Design the shell of a servo motor's power plug. Zero is the socket's flat face, z up, x toward the motor's rear; the motor's top lies at z = -2.7.

- Socket: a three-cornered shroud, 2.65 outside the triangle (-3.3, 0), (0.5, -3.5), (0.5, 3.5), rises to 5. An O-ring in the face starts 2.8 outside the triangle (-5.2, -1.2), (0.5, ±3.5). Toward the cable the socket's plate ends at the line (-14.2, 11.6), (-6.6, 7.1), (-15.1, -7.5); beyond it the motor's top is free.
- Contact insert: bonded in; its head stands 2.3 outside the triangle from 5.2 to 6.7, with solder cups up to 8.3 and four 1.5 mm cores.
- Screws: M2 x 12 at (-4.2, ±8.2), to reach 3 into the motor.
- Cable: 7 across, leaving level at 150 degrees from x. An M12 x 1 gland nut enters up to 5.3, ahead of a clamping collet and a rubber ring 11 across.

Nothing may rise above z = 17. The joint keeps out water jets at about 100 C. 60,000 a year.

Height is the limit, so the cable lies flat, with its axis at 6.3, and the hood ends at 13.3. An M12 thread on that axis comes within 0.3 of the hood's underside. So the barrel, 16 wide, gets a foot that reaches 2.3 below the face in front of the socket. That leaves 2.6 under the thread and 0.4 to the motor.

It is moulded in PBT-GF30, with one slide for the outlet. The thread is tapped afterwards, 6.2 deep, which spares an unscrewing core. Behind it the bore narrows to 7.3 and gives the rubber ring a floor.

Inside, the room follows the shroud, then steps in to a seat for the insert's head, which fits one way only. Above is a chamber with a bay where the cores bend down. The screws bear on a low skirt at 6.3, so M2 x 12 gets its 3 of thread. Hollows from below thin much of the skirt to walls of about 1.3. Solid skirt outboard of the screws, and a plain rectangular block above, would leave lumps about 5 thick, which sink or hold voids. So a hollow 2.6 across and 5 deep lies outboard of each screw, at (-4.2, ±12), and one 2 across and 3.5 deep between the screw at y = 8.2 and the gland's bore, clear of the O-ring. Above the skirt the block follows the wire chamber, with rear and side walls of about 1.3 to 2.7, and leaves the front corner to the barrel. The barrel's top edges are bevelled 3 by 3, which leaves 2.9 between bevel and bore. The thickest spots left, about 4, lie round the inner end of the gland's bore; the gate sits on the barrel's top there, to keep them packed.

The part in build123d (millimetres):

```python
"""Power hood."""

from functools import cache
from math import cos, radians, sin, tan
from build123d import *

CUP_L = 1.6
SLEEVE_L = 8.2
SLEEVE_RECESS = 1.5
NOSE_GAP = 0.1
INSERT_PLAY = 0.05
BLEND_R = 0.3
POWER_SINK = 1.5
SHROUD_H = 5
POWER_CONTACTS = {"PE": (-3.3, 0), "U": (0.5, -3.5), "V": (0.5, 0), "W": (0.5, 3.5)}
POWER_BAY = (-5.2, -1.2)
HEAD_OUT = 2.3
ROOM_OUT = 2.8
POWER_SCREWS, POWER_CLEAR = [(-4.2, -8.2), (-4.2, 8.2)], 2.3
POWER_SKIRT = [(-13.9, -11.3), (-4.7, -15), (5.5, -10.5), (5.5, 10.5), (-4.7, 15), (-13.9, 9.5)]
POWER_BLOCK = [(-12.3, -10), (-6.5, -10), (4.6, -5.95), (4.6, 5.95), (0.5, 7.45), (-12.3, 2.8)]  # follows the wire chamber, for even walls
POWER_SKIRT_H, POWER_H = 6.3, 13.3
POWER_MOUTH, POWER_ANGLE, POWER_BARREL, POWER_BEVEL, POWER_NOTCH = (-18.9, 4.3, 6.3), 150, (16, 13), (3, 3), 6.2
BARREL_FOOT = (8.7, 2.3)  # the barrel reaches down in front of the socket: length, depth
HOOD_WALL = 1.3
POWER_CABLE_D = 7
GLAND_THREAD = 12
GLAND_PITCH = 1
GLAND_TAP = 6.2
GLAND_DRILL = 10.2
GLAND_BORE = POWER_CABLE_D + 0.3
GLAND_BORE_L = 14.6
SIGNAL_SINK = 6


def polar(r, angle):
    return r * cos(radians(angle)), r * sin(radians(angle))


POWER_OUTLET = Plane(POWER_MOUTH, x_dir=(*polar(1, POWER_ANGLE + 90), 0), z_dir=(*polar(1, POWER_ANGLE), 0))
ON_Z = (Align.CENTER, Align.CENTER, Align.MIN)
UNDER_Z = (Align.CENTER, Align.CENTER, Align.MAX)


def half_section(corners, rounds=None):
    """Half section of a round piece from its (diameter, z) corners; rounds gives some of them a radius."""
    with BuildSketch(Plane.XZ) as section:
        Polygon(*[(d / 2, z) for d, z in corners], align=None)
        for k, r in (rounds or {}).items():
            fillet(section.vertices().sort_by_distance((corners[k][0] / 2, corners[k][1]))[0], r)
    return section.sketch


def rounded_polygon(corners, r):
    with BuildSketch() as outline:
        Polygon(*corners, align=None)
        fillet(outline.vertices(), r)
    return outline.sketch


def drafted(outline, start, end, angle=0.5):
    """An outline that lies at the height start, and narrows toward the height end."""
    with BuildPart() as block:
        with BuildSketch(Plane.XY.offset(start)):
            add(outline)
        extrude(amount=end - start, dir=(0, 0, 1))
        draft(block.faces().sort_by(Axis.Z)[1:-1], Plane.XY.offset(start), angle if end > start else -angle)
    return block.part


def drafted_block(corners, r, height):
    """A polygon with round corners, standing on z = 0, with a degree of draft."""
    return drafted(rounded_polygon(corners, r), 0, height, 1)


def tapped_hole(d, core, thread, drilled):
    """A blind tapped hole under z = 0, with the drill's point."""
    point = core / 2 / tan(radians(70))
    with BuildPart() as hole:
        revolve(half_section([(0, 0), (d, 0), (d, -thread), (core, -thread), (core, -drilled), (0, -drilled - point)]))
    return hole.part


POWER_TRIANGLE = [POWER_CONTACTS[net] for net in ("PE", "U", "W")]
ROOM_TRIANGLE = [POWER_BAY, *POWER_TRIANGLE[1:]]
POWER_FLOOR, SIGNAL_FLOOR = -POWER_SINK, -SIGNAL_SINK
POWER_SLEEVE_Z, SIGNAL_SLEEVE_Z = (floor + NOSE_GAP + SLEEVE_RECESS for floor in (POWER_FLOOR, SIGNAL_FLOOR))
HEAD_Z, HEAD_TOP = SHROUD_H + 0.2, POWER_SLEEVE_Z + SLEEVE_L - CUP_L


def round_triangle(corners, out):
    with BuildSketch() as outline:
        Polygon(*corners, align=None)
        offset(amount=out)
    return outline.sketch


def skirt(corners, r, height):
    """The low part of a hood, on which its screws bear."""
    with BuildPart() as block:
        add(drafted_block(corners, r, height))
        fillet(block.edges().group_by(Axis.Z)[-1], BLEND_R)
    return block.part


def barrel_section(width, height, across, down):
    """Across a plug's outlet, about the middle of its underside: drafted sides, bevelled top edges."""
    lean = (height - down) * tan(radians(1))
    with BuildSketch() as section:
        Polygon((-width / 2, 0), (width / 2, 0), (width / 2 - lean, height - down), (width / 2 - lean - across, height), (across + lean - width / 2, height), (lean - width / 2, height - down), align=None)
    return section.sketch


@cache
def power_room():
    """What the core forms in the power hood: the shroud's room, the insert's seat, the wire chamber with its bay, and the hollows round them."""
    ceiling = POWER_H - 1.5
    with BuildPart() as room:
        add(drafted(round_triangle(ROOM_TRIANGLE, ROOM_OUT), 0, HEAD_Z))
        add(drafted(round_triangle(POWER_TRIANGLE, HEAD_OUT + INSERT_PLAY), HEAD_Z, HEAD_TOP))
        add(drafted(round_triangle(POWER_TRIANGLE, HEAD_OUT - 0.5), HEAD_TOP, ceiling))
        with Locations((*POWER_BAY, 0)):
            Cone(ROOM_OUT - 0.1, ROOM_OUT - 0.22, ceiling, align=ON_Z)
        for corners in ([(-12.6, -10.4), (-7.4, -12.5), (-7.4, -7.2), (-12.6, -7.6)], [(-1.2, -12), (4.2, -9.6), (4.2, -7.7), (-1.2, -7.7)],
                        [(-11.6, 9.6), (-7, 6.4), (-7, 12.3)], [(-1.2, 12), (-1.2, 7.7), (4.2, 7.7), (4.2, 9.6)]):
            add(drafted_block(corners, 0.8, POWER_SKIRT_H - HOOD_WALL))
        with Locations((-9.9, -7.8)):
            Cone(1.2, 1, POWER_H - 2, align=ON_Z)
        with Locations((-4.2, -12), (-4.2, 12)):  # outboard of the screws
            Cone(1.3, 1.2, POWER_SKIRT_H - HOOD_WALL, align=ON_Z)
        with Locations((-6.2, 5.2)):  # between screw and gland, outside the O-ring
            Cone(1, 0.94, 3.5, align=ON_Z)
        with BuildSketch(Plane.XY.offset(-BARREL_FOOT[1])):
            with Locations(Pos(*POWER_MOUTH[:2]) * Rot(0, 0, POWER_ANGLE)):
                with Locations(*[(-BARREL_FOOT[0] / 2, side * 5.5) for side in (1, -1)]):
                    SlotOverall(BARREL_FOOT[0] - 2 * HOOD_WALL, 2.2)
        extrude(amount=BARREL_FOOT[1] + 1, taper=1)
    return room.part


@cache
def power_hood_moulding():
    width, length = POWER_BARREL
    with BuildPart() as hood:
        add(drafted_block(POWER_BLOCK, 2, POWER_H))
        fillet(hood.edges().group_by(Axis.Z)[-1], 1.2)
        with BuildSketch(POWER_OUTLET):
            with Locations((0, -POWER_MOUTH[2])):
                add(barrel_section(width, POWER_H, *POWER_BEVEL))
        extrude(amount=-length)
        with BuildSketch():
            with Locations(POWER_MOUTH[:2]):
                Rectangle(BARREL_FOOT[0], width, rotation=POWER_ANGLE, align=(Align.MAX, Align.CENTER))
        extrude(amount=-BARREL_FOOT[1], taper=1)
        add(skirt(POWER_SKIRT, 1.2, POWER_SKIRT_H))
        for x, y in POWER_SCREWS:
            with BuildSketch(Plane.XY.offset(POWER_SKIRT_H)):
                with Locations((x, 1.5 * y)):
                    SlotCenterToCenter(abs(y), POWER_NOTCH, rotation=90)
            extrude(amount=POWER_H, taper=-1, mode=Mode.SUBTRACT)
        with Locations(*POWER_SCREWS):
            Hole(POWER_CLEAR / 2)
        add(power_room(), mode=Mode.SUBTRACT)
        add(power_bore(), mode=Mode.SUBTRACT)
    return hood.part


def power_bore():
    """As moulded, with stock for the tap's drill."""
    seat = GLAND_THREAD - GLAND_PITCH - 0.4
    with BuildPart() as bore:
        with Locations(POWER_OUTLET):
            Cone(GLAND_BORE / 2, GLAND_BORE / 2 + 0.15, GLAND_BORE_L, align=UNDER_Z)
            Cone(seat / 2 - 0.1, seat / 2, GLAND_DRILL - 0.2, align=UNDER_Z)
    return bore.part


with BuildPart() as hood:
    add(power_hood_moulding())
    with Locations(POWER_OUTLET):
        add(tapped_hole(GLAND_THREAD, GLAND_THREAD - GLAND_PITCH, GLAND_TAP, GLAND_DRILL), mode=Mode.SUBTRACT)

result = hood.part
```
